- Two of these hold a horizontal sensor rail off the front of a vehicle's mast; 80 a year.
- Rail: square steel tube, 25.4 mm, 1,020 mm long, with a sensor at each end.
- Mast plate: flat, with M8 threads 52 mm to either side of the rail's middle.
- Distance from the rail's rear face to the mast plate: 42.3 mm.
- An M8 screw at each place has its head inside the tube, and passes through the tube's rear wall and the spacer.
- Loads: about 3 kg of rail and sensors, and 200 N if someone pulls on a rail end, 510 mm out.
- The sensors must keep their aim after the rail has been taken off and refitted.

A pull of 200 N at the rail's end makes 102 N m, which the two mountings, 104 mm apart, turn into about 1 kN each. A pull forward or back loads the spacer along its length. A pull downward loads it crosswise: 1.08 kN at the rail's middle, 55 mm from the mast plate, bends it with up to 59 N m.

It is a plain sleeve turned from S235 bar: 19 mm outside, 9 mm bore, 42.3 mm long. On its 221 mm² section, a screw preload of about 16 kN gives 72 MPa. A pull along the sleeve adds under 5, but a downward one adds up to 92 in bending: 164 MPa in all, against a yield point of 235. One edge of the foot may just lift while such a pull lasts. A 16 mm sleeve would come to about 280 MPa, so strength sets the diameter as well as stiffness and a broad foot. Turning also faces both ends square to the bore, which keeps the rail from twisting about its length or swinging fore and aft when it goes back on. It does not keep the rail level: each screw has 1 mm of play in its bore, which over 104 mm lets the rail tilt by 0.55° and moves a sensor 5 mm up or down. The rail must therefore be pressed down on both screws while they are tightened, before the sensors are first aimed and at every refit, so that the bores lie against the screws on the same side each time. The assembly drawing and the service manual must say so.

At 19 mm the sleeve ends 3 mm short of the tube's width on either side, but the tube's rounded corners leave a flat only 16 mm wide. The weld therefore goes on the sleeve's left and right, where the flat runs on along the rail. Welded to the rail, the spacers cannot be lost or swapped. The 9 mm bore gives the M8 screw its normal clearance.

CAD program (FreeCAD, mm):

```python
"""Rail spacer."""

import FreeCAD as App
import Part
from FreeCAD import Vector

CLEAR = {3: 3.4, 4: 4.5, 5: 5.5, 6: 6.6, 8: 9, 10: 11, 12: 13.5, 16: 17.5}  # ISO 273
MAST_X = 545
BAR = (25.4, 3.175)
BAR_X = 490


def make_spacer(inner, outer, length):
    spacer = Part.makeCylinder(outer / 2, length)
    bore = Part.makeCylinder(inner / 2, length)
    return spacer.cut(bore)


result = make_spacer(CLEAR[8], 19.05, MAST_X - BAR_X - BAR[0] / 2)
Part.show(result)
```
